- Lamination for a servo motor's rotor. 112 of them make a core 56 mm long.
- Datum: shaft axis, with the shaft's keyway at 90°.
- Shaft seat 28.03 mm; keyway 6 mm wide, its floor 12.3 mm from the axis. The core is bonded on.
- Sixteen magnets are glued round the core in two rows of eight. Each spans 42°, has an inner radius of 32.5 mm, and is 1.5 mm thick at its edges.
- In the front half of the core one magnet's middle lies at 93.75°, in the rear half at 86.25°; the others follow every 45°. The magnets must find these places without a gauge.
- 15 N m peak either way, 3000 rpm.
- 3,360,000 a year, so a second kind of sheet is unwelcome.

The two rows are mirror images about the keyway, so one sheet serves both: half of the pack is simply turned over. It is 0.5 mm electrical steel. Bore and rim are cut in one stroke of a compound die, so that they run true to each other.

The rim is 65 mm across, to suit the magnets. Eight ribs stand in the gaps between them. Each gap is 3° at 32.5 mm, or 1.7 mm, and a rib is 1.4 mm wide, so a magnet is placed to about 0.15 mm. The ribs are 0.8 mm high and stay below the magnets' 1.5 mm edges.

The bore is 28.1 mm, with room for the bond. A key 5.9 mm wide is part of the sheet and reaches in to 12.5 mm. At 15 N m it carries about 1,130 N on some 50 mm² of flank, or 23 MPa, even without the glue.

CAD program (build123d, mm):

```python
"""Rotor sheet. The poles are turned by half the skew against the key, so a sheet that is turned over serves the second row."""

from build123d import *

SHEET_T = 0.5
POLES = 8
SKEW = 7.5
CORE_D, CORE_BORE, CORE_RIB_W, CORE_RIB_H = 65, 28.1, 1.4, 0.8
KEY_W = 5.9
KEY_R = 12.5

with BuildPart() as sheet:
    with BuildSketch():
        Circle(CORE_D / 2)
        with PolarLocations(CORE_D / 2, POLES, start_angle=(360 / POLES + SKEW) / 2):
            RectangleRounded(2 * CORE_RIB_H, CORE_RIB_W, 0.25)
        Circle(CORE_BORE / 2, mode=Mode.SUBTRACT)
        with Locations((0, KEY_R)):
            RectangleRounded(KEY_W, KEY_W, 0.3, align=(Align.CENTER, Align.MIN))
    extrude(amount=SHEET_T)

result = sheet.part
```
